This wall closes the front of a wood stove's welded inner body. Datum: x from the wall's middle, y back from its front face, z from the floor.

- End walls have their outer faces at x ±409. Floor undersides are at z 463.5 left of x 97, and z 370.5 right of it.
- An oven box 393 × 207 slides in from the front, centred at x −150, z 640.
- The fire door's passage is 192 × 202 at (253, 640); the ash door's is 182 × 88 at (247, 416).
- Door frames stand on 8 mm spacers with 9 mm bases: ±217, ±121 from the oven's centre; ±118, ±121 from the fire's; ±113, ±61 from the ash door's.
- An 8 mm rod slides through at (−387, 795).
- The cooking top presses a gasket at z 835, back to y 37. Its M5 screws are at x −330, 0 and 330, y 30. It loads the rim with 175 N/m at y 15.
- Gas-tight, up to 500 °C; 2,000 a year.

One sheet has to seal the body, locate three doors and carry the front of the cooking top. I use 1.5 mm DC01, laser cut, bent once, welded in and coated with stove paint.

The top edge bends back into a 37 mm flange for the gasket. Its load gives 0.175 × 15 = 2.6 N·mm per mm of width, or 7 MPa in 1.5 mm sheet. Three 7 mm holes take the pilots of M5 weld nuts.

The wall runs 6 mm past each end wall and 8.5 mm below the left floor, which leaves a land for an outside fillet weld. On the right it drops to z 341, because the lowest spacers sit at z 355 and need sheet round their bases.

The oven opening is 395 × 209, so the box has 1 mm of play all round. The fire and ash openings equal their passages. The rod hole is 9 mm, tight enough to leak little.

CAD program (CadQuery, mm):

```python
"""Core front: x from the wall's middle, z from the floor, y from the middle of the sheet, so that the front face is at y -0.75."""

import cadquery as cq

SHEET = 1.5
HEAVY = 2
PLATE = 5
NUT_HOLE = 7
GASKET_SET = 1.5
HEIGHT = 855
HOB_ROPE_SET = 12
BODY_TOP = HEIGHT - PLATE - HOB_ROPE_SET - SHEET
FRONT = 13
LEDGE = 30
HOB_DEPTH = 370
HOB_Y = 220
MOUTH_Y = HOB_DEPTH / 2 - LEDGE
SCREW_IN = 7  # from the top flange's rear edge
HOB_SCREWS = [(x, -MOUTH_Y - SCREW_IN) for x in (-330, 0, 330)]
STAND_OFF = 15
CORE_FACE = FRONT + STAND_OFF
CORE_FRONT = CORE_FACE + SHEET
CORE_HALF = 409
CORE_TOP = BODY_TOP - GASKET_SET
WELD_LAND = 6
CORE_BOTTOM = 341
FLUE_FLOOR = 465
FIRE_X, OVEN_X, DOOR_Z = 253, -150, 640
FIRE_HALF = CORE_HALF - FIRE_X
FIRE_LEFT = FIRE_X - FIRE_HALF
OVEN_HALF = 196.5
OVEN_H = 207
OVEN_PLAY = 1
ROD_X = -387
ROD_Z = 795
ROD_D = 8
# x, z, w, h
OVEN = (OVEN_X, DOOR_Z, 418, 230)
FIRE = (FIRE_X, DOOR_Z, 220, 230)
ASH = (247, 416, 210, 116)
DOORS = (OVEN, FIRE, ASH)
FRAME_LAP = 14


def opening(door):
    _, _, w, h = door
    return w - 2 * FRAME_LAP, h - 2 * FRAME_LAP


def core_opening(door):
    """The oven slides in through its opening; the other two are as large as their frames'."""
    return (2 * (OVEN_HALF + OVEN_PLAY), OVEN_H + 2 * OVEN_PLAY) if door is OVEN else opening(door)


y, face = CORE_FRONT - SHEET / 2, -SHEET / 2
half, top = CORE_HALF + WELD_LAND, CORE_TOP - 2 * SHEET

# The wall: deeper at the firebox
wall = (
    cq.Workplane("XZ")
    .polyline([
        (-half, FLUE_FLOOR - 10),
        (FIRE_LEFT - 8, FLUE_FLOOR - 10),
        (FIRE_LEFT - 8, CORE_BOTTOM),
        (half, CORE_BOTTOM),
        (half, top),
        (-half, top),
    ])
    .close()
    .extrude(SHEET / 2, both=True)
)

# Top flange for the cooking top's gasket, bent from the wall
lip = HOB_Y - MOUTH_Y - y
flange = (
    cq.Workplane("YZ", origin=(HEAVY - CORE_HALF, 0, 0))
    .moveTo(lip, CORE_TOP)
    .lineTo(face + 2 * SHEET, CORE_TOP)
    .tangentArcPoint((face, top), relative=False)
    .lineTo(face, CORE_TOP - 10)
    .lineTo(face + SHEET, CORE_TOP - 10)
    .lineTo(face + SHEET, top)
    .tangentArcPoint((face + 2 * SHEET, CORE_TOP - SHEET), relative=False)
    .lineTo(lip, CORE_TOP - SHEET)
    .close()
    .extrude(2 * (CORE_HALF - HEAVY))
)
wall = wall.union(flange)

for door in DOORS:
    wall = wall.cut(
        cq.Workplane("XZ")
        .center(door[0], door[1])
        .rect(*core_opening(door))
        .extrude(SHEET, both=True)
        .edges("|Y")
        .fillet(2)
    )

wall = wall.cut(
    cq.Workplane("XZ")
    .center(ROD_X, ROD_Z)
    .circle(ROD_D / 2 + 0.5)
    .extrude(SHEET, both=True)
)

wall = wall.cut(
    cq.Workplane("XY", origin=(0, 0, CORE_TOP))
    .pushPoints([(a, HOB_Y + b - y) for a, b in HOB_SCREWS])
    .circle(NUT_HOLE / 2)
    .extrude(-5)
)

result = wall
```
